- It holds the spring that supports a prosthetic ankle, on the outside of a gear case. Distances run from its open mouth, along the spring.
- Spring: die spring for a 25 mm hole, 64 mm free length, fitted with 0.5 mm of preload. Peak force 2.54 kN.
- A plunger pushes it. The plunger's head is 26 mm across and 3 mm thick, starts at 4 mm and must stop after 15.5 mm of travel. A pressed-in ring, 26 mm across, fills the first 4 mm.
- The case's flat face is 23 mm from the spring's axis. It ends at a rounded edge, which crosses the spring's line aslant at 72 mm. It offers two M4 screws at 5 and 59 mm, and a 6 mm dowel at 19 mm.
- On the opposite side a sensor arm is screwed on with two M3 screws at 7 and 19 mm, on a seat 18.5 mm from the axis. The screws enter the housing by 5 mm.
- Indoors, dust and sweat. Ten a year.

The spring pushes on the closed end with 2.54 kN, and the case holds the housing 23 mm to one side. The dowel takes the thrust: 2.54 kN on a 6 mm pin is 90 MPa. The tipping moment of 58 N m pulls on the front screw with about 0.87 kN, since the foot bears on the case as far as 72 mm, which is 67 mm behind that screw.

For ten a year I mill it from 7075 in one piece, bored from the mouth. The spring's bore is 25 mm and ends at 70.5 mm: ring, plunger head and preloaded spring in a row. A 3 mm floor closes it.

The first 22.5 mm are opened to 26 mm. The step there stops the plunger's head after exactly 15.5 mm.

Outside, the barrel is 29 mm across, which leaves 1.5 mm of wall at the mouth and 2 mm behind. It blends into a foot 11 mm wide for the M4 threads and dowel, and into a 7.4 mm rib for the sensor arm.

Under the arm's seat there is only 5.5 mm of metal over the plunger's bore. Below screws that enter by 5 mm, a blind hole would have 0.5 mm left, one turn of thread, for both the tap's lead and a floor. So I take the M3 holes right through into the bore. Their edges there are deburred after tapping, and the plunger's head is slid past them by hand before the spring goes in. The screws end 0.5 mm short of the bore; no screw may enter by more than 5 mm, or it can jam the plunger.

The part in CadQuery (millimetres):

```python
"""Spring housing."""

import math
import cadquery as cq


def polar(r, angle, about=(0, 0)):
    return about[0] + r * math.cos(math.radians(angle)), about[1] + r * math.sin(math.radians(angle))


def tangent(circle0, circle1):
    """Ends of the line that touches two circles; a hollow one has a negative radius."""
    (x0, y0, r0), (x1, y1, r1) = circle0, circle1
    way = math.degrees(math.atan2(y1 - y0, x1 - x0) - math.asin((r1 - r0) / math.hypot(x1 - x0, y1 - y0)))
    return polar(r0, way - 90, (x0, y0)), polar(r1, way - 90, (x1, y1))


LEAD_IN = 0.3
LINK_PLAY = 0.012
DIE_SPRING, SPRING_PRELOAD, SPRING_TRAVEL = (25, 12.5, 64), 0.5, 15.5  # ISO 10243, extra heavy: hole, rod, free length; 161 N/mm
SPRING_Z = -23
HOUSING_TAP = 7  # depth of the holes in its foot
HOUSING_R, HOUSING_FLOOR, HOUSING_FOOT, HOUSING_RIB, HOUSING_BLEND = 14.5, 3, 5.5, (3.7, 18.5), 5.5  # foot: half its width; rib: half its width, and its height
PLUNGER_D = 26
PLUNGER_T = 3
GUIDE_L = 4
SPRING_SCREWS = (5, 59)
SPRING_DOWEL = (19, 6)
ARM_SCREWS = (7, 19)  # their holes go through into the plunger's bore: deburr them there; screws enter by 5 at most
SPRING_SEAT = GUIDE_L + PLUNGER_T + DIE_SPRING[2] - SPRING_PRELOAD


def housing_section():
    """Outline of the housing, from rib to foot on one side, then mirrored."""
    (rib, height), r = HOUSING_RIB, HOUSING_BLEND
    rib_blend = (rib + r, 0.5 - height, -r)
    barrel = (0, 0, HOUSING_R)
    foot_blend = (HOUSING_FOOT + r, 17, -r)
    rib_end, barrel_start = tangent(rib_blend, barrel)
    barrel_end, foot_start = tangent(barrel, foot_blend)
    return (
        cq.Workplane("XY")
        .moveTo(0, -height)
        .lineTo(rib, -height)
        .lineTo(rib, rib_blend[1])
        .tangentArcPoint(rib_end, relative=False)
        .lineTo(*barrel_start)
        .tangentArcPoint(barrel_end, relative=False)
        .lineTo(*foot_start)
        .tangentArcPoint((HOUSING_FOOT, foot_blend[1]), relative=False)
        .lineTo(HOUSING_FOOT, -SPRING_Z)
        .lineTo(0, -SPRING_Z)
        .mirrorY()
    )


housing = housing_section().extrude(SPRING_SEAT + HOUSING_FLOOR)

# bores for the spring and the plunger, with a lead-in at the mouth
housing = (
    housing
    .cut(cq.Workplane("XY").circle(DIE_SPRING[0] / 2).extrude(SPRING_SEAT))
    .cut(cq.Workplane("XY").circle(PLUNGER_D / 2).extrude(GUIDE_L + PLUNGER_T + SPRING_TRAVEL))
    .faces("<Z")
    .edges("%CIRCLE")
    .edges(cq.selectors.RadiusNthSelector(1))
    .chamfer(LEAD_IN)
)

# screws and dowel in the foot
housing = (
    housing
    .copyWorkplane(cq.Workplane("XZ", origin=(0, -SPRING_Z, 0)))
    .pushPoints([(0, s) for s in SPRING_SCREWS])
    .circle(4 / 2)
    .cutBlind(HOUSING_TAP)
    .pushPoints([(0, SPRING_DOWEL[0])])
    .circle((SPRING_DOWEL[1] + LINK_PLAY) / 2)
    .cutBlind(HOUSING_TAP)
)

# screws in the rib
housing = (
    housing
    .copyWorkplane(cq.Workplane("XZ", origin=(0, -HOUSING_RIB[1], 0)))
    .pushPoints([(0, s) for s in ARM_SCREWS])
    .circle(3 / 2)
    .cutBlind(-8)
)

result = housing
```
